Background: the cap closes the electronics end of a wrist joint on a surgical robot. Datum: joint axis z, with z = 0 where the side branch's axis (+x) crosses it.

Requirements:
- The housing's rim is a plane through z = 35 on the axis, rising 7° toward +x. Outside Ø78, bore Ø70.
- A foam gasket, Ø71 to Ø77, lies on the rim and is squeezed to 1 mm.
- Three posts with M3 threads end at z = 61, on Ø42 at 90°, 210° and 330°.
- A circuit board of Ø65 has its top at z = 53; its plugs reach z = 60.5.
- Wires turn down past the board's edge on the +x and -x sides, within 14 mm of the x axis.
- Wiped with disinfectant; removed to service the board.
- 150 a year.

150 a year don't pay for a mould, so the cap is printed in ABS. Bare layers would hold dirt, so it is filled, sanded and sealed with paint.

The shell is Ø77 with a 2.5 mm wall. Its inner face rests on the posts at z = 61, which leaves 0.5 mm over the plugs. The open edge follows the 7° rim, 1 mm above it, so the posts and not the screws' torque set the gasket's squeeze.

A thin spigot reaches 3 mm into the housing and centres the cap with 0.6 mm of play all round. It is cut away over 28 mm at +x and -x, because the wires turn down there.

Three 3.4 mm holes take the M3 screws. The top edge is rounded by 7 mm, and a step of 0.6 mm runs round the face.

The model, in build123d:

```python
"""Small cap."""

import math
from collections import namedtuple
from build123d import *

Z = Vector(0, 0, 1)
CLEAR = {2.5: 2.9, 3: 3.4, 4: 4.5, 5: 5.5, 6: 6.6, 8: 9, 10: 11, 12: 13.5}  # ISO 273, medium


def sin(degrees):
    return math.sin(math.radians(degrees))


def cos(degrees):
    return math.cos(math.radians(degrees))


def tan(degrees):
    return math.tan(math.radians(degrees))


def circle_of(radius, count, start=0):
    """Places evenly spaced on a circle."""
    return [(radius * cos(start + 360 * k / count), radius * sin(start + 360 * k / count)) for k in range(count)]


def frame(origin, z, x=None):
    """The place whose z, and x, point these ways."""
    return Location(Plane(origin, x_dir=x, z_dir=z))


def outline(corners):
    """A face from its corners: (u, v) is sharp, (u, v, r) is rounded, (u, v, -c) is chamfered."""
    ends, edges = [], []
    for before, here, after in zip([corners[-1], *corners], corners, [*corners[1:], corners[0]]):
        p, size = Vector(*here[:2]), here[2] if len(here) > 2 else 0
        a, b = (Vector(*before[:2]) - p).normalized(), (Vector(*after[:2]) - p).normalized()
        half = a.get_angle(b) / 2
        back = size / tan(half) if size > 0 else -size
        middle = p + (a + b).normalized() * (size / sin(half) - size) if size > 0 else None
        ends.append((p + a * back, middle, p + b * back))
    for (start, middle, end), following in zip(ends, [*ends[1:], ends[0]]):
        if middle is not None:
            edges.append(Edge.make_three_point_arc(start, middle, end))
        elif (end - start).length > 1e-6:
            edges.append(Edge.make_line(start, end))
        if (following[0] - end).length > 1e-6:
            edges.append(Edge.make_line(end, following[0]))
    face = Face(Wire(edges))
    return face if face.normal_at().Z > 0 else Face(Wire([edge.reversed() for edge in edges[::-1]]))


def side_view(corners, y=0):
    """An outline in (x, z); with x as the radius, the half section of a turned piece."""
    return Pos(0, y, 0) * (Plane.XZ * outline(corners))


def ring_section(inner, outer, z0, z1, edge=0):
    """The half section of a plain ring between two diameters."""
    return side_view([(inner / 2, z0, -edge * bool(inner)), (outer / 2, z0, -edge), (outer / 2, z1, -edge), (inner / 2, z1, -edge * bool(inner))])


Bore = namedtuple("Bore", "at along d depth tap thread sink ream blind fine", defaults=(0, 0, 0, False, False, 0))


def clearance(at, along, m, wall, sunk=False):
    """For a screw of size m; sunk: for the head of ISO 10642."""
    return Bore(Vector(at), Vector(along), CLEAR[m], wall + 0.5, sink=2.24 * m * sunk)


def drill(holes):
    """Cuts the holes from the piece in hand; a blind one ends in the drill's point, unless it is reamed."""
    cutters = []
    for hole in holes:
        r, mouth = hole.d / 2, (hole.tap or hole.d) / 2
        section = [(0, -1.5), (hole.sink / 2 + 1.5, -1.5), (mouth, hole.sink / 2 - mouth)] if hole.sink else [(0, -0.01), (mouth, -0.01)]
        section += [(mouth, hole.thread), (r, hole.thread)] if hole.tap else []
        section += [(r, hole.depth), (0, hole.depth + (0 if hole.ream else r / tan(59)))]
        cutters.append(frame(hole.at, hole.along) * Solid.revolve(side_view(section), 360, Axis.Z))
    if cutters:
        add(cutters, mode=Mode.SUBTRACT)


RIM_SLANT = 7  # the seam between housing and cap
CAP_WALL = 2.5
POST_CIRCLE = 42  # the board's three screws
POST_START = 90
RING_TOP = 8
READER_GAP = 0.5
GASKET_ROOM = 1


class Joint:
    """Levels along the axis that follow from a joint's sizes."""

    def __init__(s):
        s.seat = s.gear_face - s.out  # the reducer's flange
        s.shelf = s.seat + s.can_flange  # the housing's seat
        s.mouth = 0.5 - s.out
        s.gear_end = s.seat + s.gear_depth
        s.input_end = s.gear_length - 1 - s.out
        s.rotor_start = s.input_end + 2
        s.stack_start = s.rotor_start + 2
        s.stack_end = s.stack_start + s.stack
        s.room_end = s.stack_end + s.winding + 2
        s.can_end = s.room_end + s.bearing[2] + 3
        s.brake_end = s.can_end + s.brake_length
        s.hub_end = s.input_end + s.input_screw - 4
        s.shaft_end = s.brake_end + 4
        s.flat_start = s.can_end + 0.5  # the brake's hub stops where the shaft's two flats end
        s.reader = s.brake_end + RING_TOP + READER_GAP
        s.pin_spot = circle_of(s.output_circle / 2, 1, 180 / s.gear_count)[0]
        s.lead_radius = (s.motor / 2 - s.motor_rim + s.air_gap / 2 + 1.3) / 2
        s.top = s.cap_inside + CAP_WALL
        s.band_width = s.port_depth + 0.3


class Small(Joint):
    """J4 to J6."""

    name = "Small"
    barrel, wall, branch = 78, 4, 72
    out, reach = 51, 49
    rim, cap_inside, cap_edge = 35, 61, 7
    port, port_depth, band_seat, band_bore, radial_m, radial_length = 58, 9, 69.5, 68, 3, 10
    recess, web, flange_screw = 41, 6, 10
    gear, gear_flange, gear_circle, gear_count, gear_m, gear_screw = 74, 7, 64, 8, 3, 16  # reducer, size 14
    gear_body, gear_depth, gear_face, gear_length, gear_bore, gear_shaft = 54, 26, 19, 52.5, 14, 18
    output, output_circle, input, input_circle, input_m, input_screw = 45, 34, 27, 22, 2.5, 16
    motor, stack, winding, air_gap, rotor_bore, motor_rim = 50, 8, 4, 35, 28, 1.6
    can, can_flange, ledge = 58, 3, 8
    bearing, bearing_split, shoulder, lip, wave_strip = (15, 24, 5), 18.1, 17.2, 19.5, 0.3  # 6802, and its wave washer
    brake, brake_length, brake_circle, brake_m, brake_screw, flats = 50, 12, 42, 3, 20, 14
    tube, tube_bore, shaft_bore, bush, bush_length = 10, 8, 11, 12, 6
    board, cap_circle, cap_post = 51.4, POST_CIRCLE, 8


SMALL = Small()


def rim_plane(s, lift=0):
    return Plane((0, 0, s.rim + lift), x_dir=(cos(RIM_SLANT), 0, sin(RIM_SLANT)), z_dir=(-sin(RIM_SLANT), 0, cos(RIM_SLANT)))


def cap_holes(s):
    return [clearance((x, y, s.top), -Z, 3, CAP_WALL) for x, y in circle_of(s.cap_circle / 2, 3, POST_START)]


s = SMALL

outer, low, lip = s.barrel / 2 - 0.5, s.rim - 14, s.barrel / 2 - s.wall - 0.6
with BuildPart() as part:
    revolve(side_view([(outer, low), (outer, s.top, s.cap_edge), (0, s.top), (0, s.cap_inside), (outer - CAP_WALL, s.cap_inside, s.cap_edge - CAP_WALL), (outer - CAP_WALL, low)]), Axis.Z)
    split(bisect_by=rim_plane(s, GASKET_ROOM), keep=Keep.TOP)
    with BuildPart() as spigot:  # centres the cap in the housing
        revolve(ring_section(2 * lip - 3, 2 * lip, low, s.top), Axis.Z)
        split(bisect_by=rim_plane(s, -3), keep=Keep.TOP)
        split(bisect_by=rim_plane(s, 3), keep=Keep.BOTTOM)
    with BuildPart() as bridge:
        revolve(ring_section(2 * lip - 2, 2 * outer - 2, low, s.top), Axis.Z)
        split(bisect_by=rim_plane(s, GASKET_ROOM), keep=Keep.TOP)
        split(bisect_by=rim_plane(s, 3), keep=Keep.BOTTOM)
    if s is SMALL:
        with BuildSketch(Plane.XY.offset(low)):  # two gaps in the spigot pass the wires of the board's plugs
            Circle(outer - CAP_WALL)
            Rectangle(s.barrel, 28, mode=Mode.INTERSECT)
        extrude(amount=s.board - low, mode=Mode.SUBTRACT)
    revolve(ring_section(2 * (outer - s.cap_edge - 1.5), s.barrel, s.top - 0.6, s.top), Axis.Z, mode=Mode.SUBTRACT)  # the step round the face
    drill(cap_holes(s))

result = part.part
```
